An air cylinder pushes a load whose own rails never match its path. In the carriage's channel, this piece lets the load drift 1.5 mm either side and 2.5 mm in height. It passes on 986 N along the stroke and 750 N downwards, plus 823 N sideways 8 mm below the swivel and 823 N the other way 12.5 mm above it.

Measure from the load's swivel axis at its lowest. Two fixed sleeves, 9.42 mm across, cross the channel 15 mm before and behind it at the same height. The channel is 20.1 mm wide, with its floor 10 mm below and end blocks 28 mm away. The swivel turns in a 12 mm square bronze block, 6 mm thick with 2.1 mm corners, which should rise in this piece. Two lugs, 6.3 mm apart and 16 mm wide, hang beside that block. They widen at 45 degrees from 7 mm up to a plate at 15.5 mm, and rock 2.9 degrees. Their corners at 7 mm are blended with a 6.5 mm radius. 1,000 a year.

Side and height drift are split between two plain sliding fits. The piece runs sideways on the sleeves in 9.5 mm holes. At 16 mm wide in the 20.1 mm channel it has 2.05 mm each way.

Height is taken in a window 12.1 mm along the stroke and 15 mm high, so the bronze block can rise 3 mm but has only 0.1 mm of play in the thrust direction. Thrust presses on 7.8 x 6 mm, or 21 MPa. I use 6061-T6, anodised against wear, sawn from flat bar. Window and sleeve holes are milled in one set-up so that they stay parallel.

The middle is thinned to a 6 mm waist for the lugs, whose edges it follows with 1.2 mm of room for rocking. At the lugs' blended corners the room is 0.76 mm, of which rocking takes 0.5 mm. Below the window, a 3.5 x 6 mm bar held at both ends sees 12.1/8 x (750/12.25 + 823/21) = 152 MPa. The piece is 46 mm long and 22 mm high, 0.5 mm off the channel's floor.

The part in CadQuery (millimetres):

```python
"""Slider. Floats sideways on the sleeves; the origin is on the swivel pin's axis at its lowest."""

import math
import cadquery as cq

BOLT_PITCH = 30
BOLT_YS = [(k - 1.5) * BOLT_PITCH for k in range(4)]
LUG_W = 16
LUG_R = 8
LUG_KNEE = 7
SLIDE_BLOCK = 12
LIFT, WINDOW_PLAY, WINDOW_R = 3, 0.1, 2
SLIDER_W, SLIDER_L, SLIDER_H, WAIST_W, WAIST_PLAY = LUG_W, 46, 22, 6, 1.2  # the lugs rock in its waist
SLEEVE_D = 9.5


def waist_flank():
    """One side of the slider's waist, as (y, z) from the bottom up: it follows the lug's edge."""
    y, knee, top = LUG_R + WAIST_PLAY, LUG_KNEE - WAIST_PLAY * math.tan(math.radians(45 / 2)), (LIFT + SLIDER_H) / 2
    return [(y, top - SLIDER_H), (y, knee), (y + top - knee, top)]


flank = waist_flank()
window = (
    cq.Workplane("XY", origin=(0, 0, LIFT / 2))
    .box(2 * SLIDER_W, SLIDE_BLOCK + WINDOW_PLAY, SLIDE_BLOCK + LIFT)
    .edges("|X")
    .fillet(WINDOW_R)
)
sleeve_holes = (
    cq.Workplane("YZ")
    .pushPoints([(y, 0) for y in BOLT_YS[1:3]])
    .circle(SLEEVE_D / 2)
    .extrude(SLIDER_W, both=True)
)
slider = (
    cq.Workplane("XY", origin=(0, 0, LIFT / 2))
    .box(SLIDER_W, SLIDER_L, SLIDER_H)
    .cut(window)
    .cut(sleeve_holes)
)
for side in (-1, 1):
    waist = (
        cq.Workplane("YZ", origin=(side * WAIST_W / 2, 0, 0))
        .polyline([*flank, *[(-y, z) for y, z in reversed(flank)]])
        .close()
        .extrude(side * SLIDER_W)
    )
    slider = slider.cut(waist)

result = slider
```
